On the lid of our coating chamber, three plain steel ports, 18 mm outside, each let in a shutter shaft. The motor for that shaft stands on a post beside the port. I need the foot that ties post to port.

Zero is the port's mouth on its axis, with the post at 0°. The post is 8 × 20 mm, broad side across the radius, centred 29 mm out, and has two M4 holes 10 mm apart and 11 mm deep in its end. A gland with a 22 mm hexagon screws down onto the port's mouth, and must seat there. The lid is 27 mm below the mouth at the axis and rises at 34° toward 150°. A 30 mm gun port stands 50 mm away at 215°.

Motor, plate and post weigh about 0.4 kg. A jammed shaft can put 2 N m on the foot. The post's angle is set at assembly. Room air, 120 a year.

The lid slopes at 34° and gives no square seat, so the foot slips over the port and one M4 set screw fixes it at any angle. With 1,000 N in that screw, friction holds 2 × 0.15 × 1,000 × 0.009 = 2.7 N m, more than the 2 N m of a jammed shaft.

The foot is a block 52 × 30 × 8 mm, milled from aluminium plate and nickel plated. The bore is 18.05 mm, a close fit, so that the post stands nearly parallel to the shaft. Beside it the 30 mm width leaves 6 mm of wall, enough thread for a set screw 6 mm long.

Its top goes level with the port's mouth. Any higher, and it would hold the gland's hexagon off its seat.

Two 4.5 mm holes take the post's screws from below; M4 × 16 leaves 8 mm in the post. The short end stops 15 mm behind the axis, where the rising lid is still 7 mm below. The corners are rounded to 6 mm.

The model, in CadQuery:

```python
"""Bracket foot."""

import cadquery as cq

BRACKET_OUT = 29
PLATE_T = 8
FEED_D = 18
CLEAR = {2: 2.4, 3: 3.4, 4: 4.5, 5: 5.5, 6: 6.6, 8: 9}

POST_SCREWS = [(0, -5), (0, 5)]
BRACKET_SCREWS = [(BRACKET_OUT + x, y) for x, y in POST_SCREWS]

length = BRACKET_OUT + 8 + 15

plate = (
    cq.Workplane("XY", origin=(length / 2 - 15, 0, -PLATE_T))
    .box(length, 30, PLATE_T, centered=(True, True, False))
    .edges("|Z")
    .fillet(6)
    .faces(">Z")
    .workplane(origin=(0, 0, 0))
    .hole(FEED_D + 0.05)
    .pushPoints(BRACKET_SCREWS)
    .hole(CLEAR[4])
)

cross_hole = (
    cq.Workplane("XZ", origin=(0, 0, -PLATE_T / 2))
    .circle(4 / 2)
    .extrude(-15)
)

result = plate.cut(cross_hole)
```
